- Job: hold the two pivots of a lid clamp on a glass jar's neck.
- Datum: the jar's axis, at the underside of the bead round its neck.
- The neck is 110 mm in diameter and varies from jar to jar. The bead above it is 115 mm, with its lower edge rounded by 1 mm. The shoulder starts 16 mm below the datum.
- The clamp lever is 2.5 mm wire. Its two ends point inward on one line, 4.9 mm below the datum and 3.2 mm ahead of the axis. They are straight from 56 to 62 mm out on each side.
- The lever swings about this line and is sprung in from the sides.
- Each end pulls up with about 45 N, or 86 N on the tallest glass.
- It gets wet with cold drinks and washing water.
- Needed: 100,000 a year.

Because necks vary, the ring has to be tightened on the jar itself. That calls for soft wire: annealed 304 stainless, 1.5 mm, formed on a CNC wire former. The two ends meet at the back and are twisted together for two turns until the ring is tight, then trimmed and folded down.

The ring lies directly under the bead, so the glass carries the upward pull. On each side the wire leaves the ring, crosses itself in a short twisted stem and hangs down as an eye, 61 mm from the jar's middle. The eye is 2.7 mm wide inside, for the lever's 2.5 mm wire.

The eye hangs about 4.5 mm past the bead's support. Two strands at 45 N see 45 × 4.5 / 0.66 = 310 MPa, above the yield of annealed wire, about 240 MPa. The eyes will therefore settle at first, and more on tall glass, which must be measured.

CAD program (CadQuery, mm):

```python
"""Neck wire. The origin is on the jar's axis, level with the middle of the ring's wire: 0.75 mm below the bead's underside. The front is -Y."""

import cadquery as cq
from math import asin, cos, degrees, radians, sin, tan

NECK_R = 55
WIRE, NECK_WIRE, EYE_PLAY = 2.5, 1.5, 0.1
TWIST_R, TWIST_PITCH, NECK_BEND, JOG_ANGLE = 0.8, 5.4, 1.6, 10
TWIST_X, TWIST_DROOP, NECK_EYE_H = 56.6, 8, 6.7  # each eye hangs on a twisted stem
TIE_TURNS, TIE_SPREAD = 2, 2  # at the back the ends are twisted together on the jar, until the wire is tight on any neck
TIE_TAIL = 28  # the ends stand out this far for the twisting chuck; the twist is then trimmed and folded down
PIVOT_Y = -3.2  # the eyes, and the lever's ends in them, lie this far ahead of the jar's axis


def around(angle, radius, z):
    """A point so many degrees to the right of the front."""
    return cq.Vector(radius * sin(radians(angle)), -radius * cos(radians(angle)), z)


def wire_path(corners):
    """Straights and arcs through a wire's corners: x, y, z, bend radius."""
    points, path = [cq.Vector(*c[:3]) for c in corners], []
    here = points[0]
    for before, corner, after, (*_, radius) in zip(points, points[1:], points[2:], corners[1:]):
        way_in, way_out = (corner - before).normalized(), (after - corner).normalized()
        reach = radius * tan(way_in.getAngle(way_out) / 2)
        start, end = corner - way_in * reach, corner + way_out * reach
        if (start - here).Length > 0.001:
            path.append(cq.Edge.makeLine(here, start))
        path.append(cq.Edge.makeTangentArc(start, way_in, end))
        here = end
    return path + [cq.Edge.makeLine(here, points[-1])]


def mirrored(corners):
    return [(-x, y, z, r) for x, y, z, r in reversed(corners)]


def twist(plane, turns, first, last):
    """Two strands wound round the plane's z, from where they first cross; first and last: how far their ends spread along its y."""
    square, step = [(1, -1), (1, 1), (-1, 1), (-1, -1)], TWIST_PITCH / 4
    strand = [
        cq.Vector(square[k % 4][0] * TWIST_R, square[k % 4][1] * TWIST_R, (k - 0.5) * step)
        for k in range(round(4 * turns) + 2)
    ]
    for end, inner, spread in ((0, 1, first), (-1, -2, last)):
        strand[end] += (strand[end] - strand[inner]) * ((spread / TWIST_R - 1) / 2)
    return [
        [(*plane.toWorldCoords((side * p.x, side * p.y, p.z)).toTuple(), NECK_BEND) for p in strand]
        for side in (1, -1)
    ]


def neck_wire_corners(tied=True):
    """Round the neck, with a twisted eye on each side. Its ends meet at the back, and stand out radially until they are tied."""
    ring, half = NECK_R + NECK_WIRE / 2, (WIRE + NECK_WIRE) / 2 + EYE_PLAY
    eye_angle = 90 + degrees(asin(PIVOT_Y / ring))

    def jog(angle, run):
        return (*(around(angle, ring, 0) + around(angle + 90, run, 0)).toTuple(), 3 * NECK_BEND)

    def arc(start, end):
        middle = around((start + end) / 2, ring / cos(radians(end - start) / 2), 0)
        return jog(start, -2), (*middle.toTuple(), ring), jog(end, 2)

    droop = radians(TWIST_DROOP)
    stem = cq.Plane(
        origin=(TWIST_X, PIVOT_Y, -TWIST_R),
        xDir=(sin(droop), 0, cos(droop)),
        normal=(cos(droop), 0, -sin(droop)),
    )
    back, front = twist(stem, 0.5, TWIST_R, half)
    loop = [(x, y, -NECK_EYE_H, half - EYE_PLAY) for x, y, *_ in (front[-1], back[-1])]
    side = [*front, *loop, *reversed(back), *arc(eye_angle + JOG_ANGLE, 180 - JOG_ANGLE)]
    tie = cq.Plane(
        origin=(0, ring + TWIST_R, -TIE_SPREAD * TWIST_PITCH / (8 * TWIST_R)),
        xDir=(0, 1, 0),
        normal=(0, 0, -1),
    )
    ends = twist(tie, TIE_TURNS, TIE_SPREAD, TWIST_R)
    if not tied:
        ends = [[root, (root[0], ring + TIE_TAIL, 0, 0)] for root, *_ in ends]
    return [*reversed(ends[0]), *mirrored(side), *arc(JOG_ANGLE - eye_angle, eye_angle - JOG_ANGLE), *side, *ends[1]]


tied = True
corners = neck_wire_corners(tied)
d = NECK_WIRE

path = wire_path(corners)
result = (
    cq.Workplane(cq.Plane(origin=path[0].startPoint(), normal=path[0].tangentAt(0)))
    .circle(d / 2)
    .sweep(cq.Wire.assembleEdges(path), transition="transformed")
)
```
